- Fills a brake position in a motor's power socket. The motor has no brake, so the pin is never wired, but the cable's plug has a spring contact that slides over it.
- Quantity: 100,000 a year.
- Datum: the face where the plastic socket sits on the earthed motor housing, z = 0, z outward.
- The socket's plastic is moulded round the pin; its floor ends at z = 2.0.
- At least 0.8 mm of plastic must stay between pin and housing.
- The plug's contact takes a section of 0.65 × 0.4 mm. The cell's rim is at z = 4.2, and the pin may not stand above it.
- Each unplugging pulls the pin outward.

With 0.8 mm of plastic kept below it, only 1.2 mm of the floor is left to hold the pin, and a plain strip could be drawn out with the plug. Two side lugs widen it from 0.65 to 1.15 mm inside the floor. They start 0.35 mm from the pin's end and stop 0.35 mm under the surface, so plastic closes over them.

The pin is 3.3 mm long. Its tip stands at z = 4.1, 0.1 mm below the rim, and the last 0.4 mm tapers by 0.1 mm a side to lead the plug's contact on.

It is a flat shape with no bends, stamped from 0.4 mm C260 brass strip and gold-plated for the sliding contact. Nothing continues below the floor, as there is no wire to join.

CAD program (CadQuery, mm):

```python
"""Brake pin, drawn lying flat: +y points out of the socket, and y = 0 is the blind end, 0.8 mm above the housing face (z = 0.8 in the brief)."""

import cadquery as cq

CELL_FLOOR = 2
PIN_W = 0.65
PIN_T = 0.4
PIN_H = 4.1
PIN_BED = 0.8  # plastic under the blind ends of the brake pins
PIN_ROOT_W = 1.15
ANCHOR_BED = 0.35
floor = CELL_FLOOR - PIN_BED
height = PIN_H - PIN_BED
tail = 0

w, root, low, high = PIN_W / 2, PIN_ROOT_W / 2, ANCHOR_BED, floor - ANCHOR_BED
side = [(w, -tail), (w, low), (root, low + 0.1), (root, high - 0.1), (w, high), (w, height - 0.4), (w - 0.1, height)]
contact = (
    cq.Workplane("XY")
    .polyline(side + [(-x, y) for x, y in side[::-1]])
    .close()
    .extrude(PIN_T)
)

result = contact
```
